- Carries a servo motor's rotor, brake hub and encoder magnet, and drives the machine.
- Datum: mounting face, z = 0, positive rearward.
- Output: 19 h6, tip at z = -35, key 6 x 6 x 25 at the tip, M5 thread 10 deep.
- Seal for a 20 h11 shaft, z = -3 to 4.
- Bearings: 20 x 14 at z = 6, locked both ways; 15 x 11 at z = 130, against a 1.5 mm support ring.
- Rotor core: bore 22, z = 32 to 87, with a tab 4.9 wide whose face is 10 from the axis; a 3 mm ring at each end. All slide on from the rear.
- Brake hub: bore 17, z = 93 to 105, key 5 x 5 x 10, held endways.
- Magnet holder: M5 stud and 8 mm pilot, seat at z = 141.5.
- Loads: 9.6 N m, 392 N across at z = -22.5, 147 N along; 3700 rpm.
- 10,000 a year.

The diameters fall from a 26 mm collar toward both ends, so every part slides on from its own side. The collar stops the front bearing on one face and the rotor's first ring on the other.

C45 bar is turned, its keyways are milled, the seal's track is induction hardened, and the bearing, rotor and hub seats are ground, with undercuts at their shoulders. The highest bending stress is at the undercut behind the front bearing, 19.4 mm across: 114 N x 117 mm / 717 mm³ = 19 MPa, which is low for this steel. Sizes therefore follow the bearings, not strength.

The seal's track is ground to 19.95 mm. That is within the seal's tolerance, and lets the 20 mm bearing pass without marking it. At 3700 rpm the track runs under the lip at 3.9 m/s, which asks for at least 45 HRC, and untreated C45 has less than 25, so the lip would wear a groove and leak. The track is therefore induction hardened from z = -3 to 3, ahead of the grinding, to at least 45 HRC and at least 0.3 mm deep once ground. That covers the dust lip and the main lip, which runs at z = 2, and ends 1.7 mm short of the front circlip groove, whose sharp edges could overheat and crack. The rotor's seat is 22.03 mm for a press fit, with a 5 mm keyway, open to the rear, for the tabs. Circlip grooves lock the front bearing and the hub.

CAD program (FreeCAD, mm):

```python
"""Shaft."""

import math
import FreeCAD as App
import Part
from FreeCAD import Vector

PILOT_H = 3
TAP_DRILL = {2.5: 2.05, 3: 2.5, 4: 3.3, 5: 4.2}
SEAL_TRACK = 19.95  # within the seal's 20 h11, and under the front bearing's bore, which passes over it untouched
# The track is induction hardened from z = -3 to 3, to at least 45 HRC, before it is ground
FRONT_BEARING, FRONT_Z = (20, 47, 14), 6  # 6204, fixed
REAR_BEARING, REAR_Z = (15, 35, 11), 130  # 6202, floating
SUPPORT_T = 1.5
FRONT_END, REAR_END = FRONT_Z + FRONT_BEARING[2], REAR_Z + REAR_BEARING[2]
SHAFT_D, SHAFT_OUT, SHAFT_END = 19, 35, REAR_END + 0.5
COLLAR_D, ROTOR_BORE, ROTOR_PRESS, NECK_D, HUB_BORE, HUB_PLAY = 26, 22, 0.03, 21, 17, 0.02
CORE_KEYWAY_W = 5
CORE_KEYWAY_FLOOR = 9.9
UNDERCUT_W, UNDERCUT_DEEP = 1.1, 0.3
BEARING_PRESS = 0.006  # middle of the k5 band
KEY_W, KEY_L, KEY_DEEP, KEY_GRIP = 6, 25, 3.5, 0.03
HUB_KEY_W = 5
HUB_KEY_L = 10
HUB_KEY_DEEP = 3
FRONT_CLIP = dict(groove=19, slot=1.3)  # DIN 471, 20
HUB_CLIP = dict(groove=16.2, slot=1.1)  # DIN 471, 17
END_THREAD, END_DRILL, END_SINK = 10, 13.5, 6.4  # M5 in both ends
HOLDER_PILOT_D, HOLDER_PILOT_H = 8, 2
LAM_T, LAMS, STACK_Z = 0.5, 110, 32
STACK = LAM_T * LAMS
STACK_END = STACK_Z + STACK
BALANCE_T = 3
HUB_Z = 93
HUB_L = 12


def tan(degrees):
    return math.tan(math.radians(degrees))


def shape(points):
    """A closed half section (r, z), revolved about the z axis."""
    outline = Part.makePolygon([Vector(r, 0, z) for r, z in [*points, points[0]]])
    return Part.Face(outline).revolve(Vector(0, 0, 0), Vector(0, 0, 1), 360)


def cone(d, z0, z1, draft):
    """A round of diameter d at z0 that narrows toward z1 by its draft."""
    high = abs(z1 - z0)
    return Part.makeCone(d / 2, d / 2 - high * tan(draft), high, Vector(0, 0, z0), Vector(0, 0, z1 - z0))


def tapped(size, thread, drill):
    """A blind tapped hole from z = 0 down, with the drill's point."""
    core = TAP_DRILL[size] / 2
    return shape([(0, 0), (size / 2, 0), (size / 2, -thread), (core, -thread), (core, -drill), (0, -drill - 0.6 * core)])


def slot(x, z, length, width):
    """A keyway cutter along the shaft, round at both ends, with its floor at x and its middle at z."""
    r = width / 2
    low, high = z - length / 2 + r, z + length / 2 - r
    a, b, c, d = Vector(x, -r, low), Vector(x, -r, high), Vector(x, r, high), Vector(x, r, low)
    outline = [Part.LineSegment(a, b), Part.Arc(b, Vector(x, 0, high + r), c),
               Part.LineSegment(c, d), Part.Arc(d, Vector(x, 0, low - r), a)]
    return Part.Face(Part.Wire([e.toShape() for e in outline])).extrude(Vector(KEY_W, 0, 0))


def shaft_seats():
    """The ground seats: diameter, from, to."""
    return {"output": (SHAFT_D, -SHAFT_OUT, -PILOT_H - 1.5), "seal": (SEAL_TRACK, -PILOT_H - 1.5, FRONT_Z - FRONT_CLIP["slot"]),
            "front": (FRONT_BEARING[0] + BEARING_PRESS, FRONT_Z, FRONT_END),
            "rotor": (ROTOR_BORE + ROTOR_PRESS, STACK_Z - BALANCE_T, STACK_END + BALANCE_T + 2),
            "hub": (HUB_BORE - HUB_PLAY, HUB_Z, REAR_Z - SUPPORT_T), "rear": (REAR_BEARING[0] + BEARING_PRESS, REAR_Z - SUPPORT_T, SHAFT_END)}


def shaft_outline():
    """Half sections of the shaft's front and rear part, each from its end to the collar."""
    (out, a, b), (track, _, track_end), (front, front_start, c), (rotor, d, e), (hub, f, g), (rear, _, h) = [
        (size / 2, z0, z1) for size, z0, z1 in shaft_seats().values()]

    def lead_in(r, z, seat, run):
        """A cone from the radius r at z up to a seat, which it reaches after run."""
        return [(r, z), (seat, z + run)]

    return ([*lead_in(out - 0.5, a, out, 0.5), *lead_in(out, b, track, 1.4), (track, track_end),
             (front, front_start), (front, c), (COLLAR_D / 2 - 0.3, c), (COLLAR_D / 2, c + 0.3), (COLLAR_D / 2, d)],
            [*lead_in(rear - 0.4, h, rear, -0.4), (rear, g), *lead_in(hub - 0.3, g, hub, -0.3), (hub, f), (NECK_D / 2, f),
             *lead_in(NECK_D / 2, e, rotor, -1.5), (rotor, d)])


def shaft_grooves():
    """Circlip grooves and grinding undercuts: floor diameter, from, to."""
    seats = shaft_seats()
    undercuts = [(round(seats[name][0]) - 2 * UNDERCUT_DEEP, seats[name][1], seats[name][1] + UNDERCUT_W) for name in ("rotor", "hub", "rear")]
    return [(FRONT_CLIP["groove"], FRONT_Z - FRONT_CLIP["slot"], FRONT_Z), (FRONT_BEARING[0] - 2 * UNDERCUT_DEEP, FRONT_END - UNDERCUT_W, FRONT_END),
            (HUB_CLIP["groove"], HUB_Z + HUB_L, HUB_Z + HUB_L + HUB_CLIP["slot"]), *undercuts]


front, rear = shaft_outline()
shaft = shape([(0, -SHAFT_OUT), *front, *rear[::-1], (0, SHAFT_END)])
for d, z0, z1 in shaft_grooves():
    shaft = shaft.cut(shape([(d / 2, z0), (COLLAR_D, z0), (COLLAR_D, z1), (d / 2, z1)]))

front_thread = tapped(5, END_THREAD, END_DRILL)
front_thread.Placement = App.Placement(Vector(0, 0, -SHAFT_OUT), App.Rotation(Vector(0, 1, 0), 180))
shaft = shaft.cut(front_thread)
shaft = shaft.cut(cone(END_SINK, -SHAFT_OUT, 2 - SHAFT_OUT, 30))

rear_thread = tapped(5, END_THREAD, END_DRILL)
rear_thread.Placement = App.Placement(Vector(0, 0, SHAFT_END), App.Rotation())
shaft = shaft.cut(rear_thread)
shaft = shaft.cut(Part.makeCylinder(HOLDER_PILOT_D / 2, HOLDER_PILOT_H + 0.5, Vector(0, 0, SHAFT_END - HOLDER_PILOT_H - 0.5)))
shaft = shaft.cut(cone(HOLDER_PILOT_D + 0.8, SHAFT_END, SHAFT_END - 1, 30))

shaft = shaft.cut(slot(SHAFT_D / 2 - KEY_DEEP, -SHAFT_OUT, 2 * KEY_L, KEY_W - KEY_GRIP))  # open at the tip
shaft = shaft.cut(slot(HUB_BORE / 2 - HUB_KEY_DEEP, HUB_Z + HUB_L / 2, HUB_KEY_L, HUB_KEY_W - KEY_GRIP))
shaft = shaft.cut(slot(CORE_KEYWAY_FLOOR, HUB_Z, 2 * (HUB_Z - STACK_Z) + CORE_KEYWAY_W, CORE_KEYWAY_W))  # open to the rear

result = shaft.removeSplitter()
Part.show(result)
```
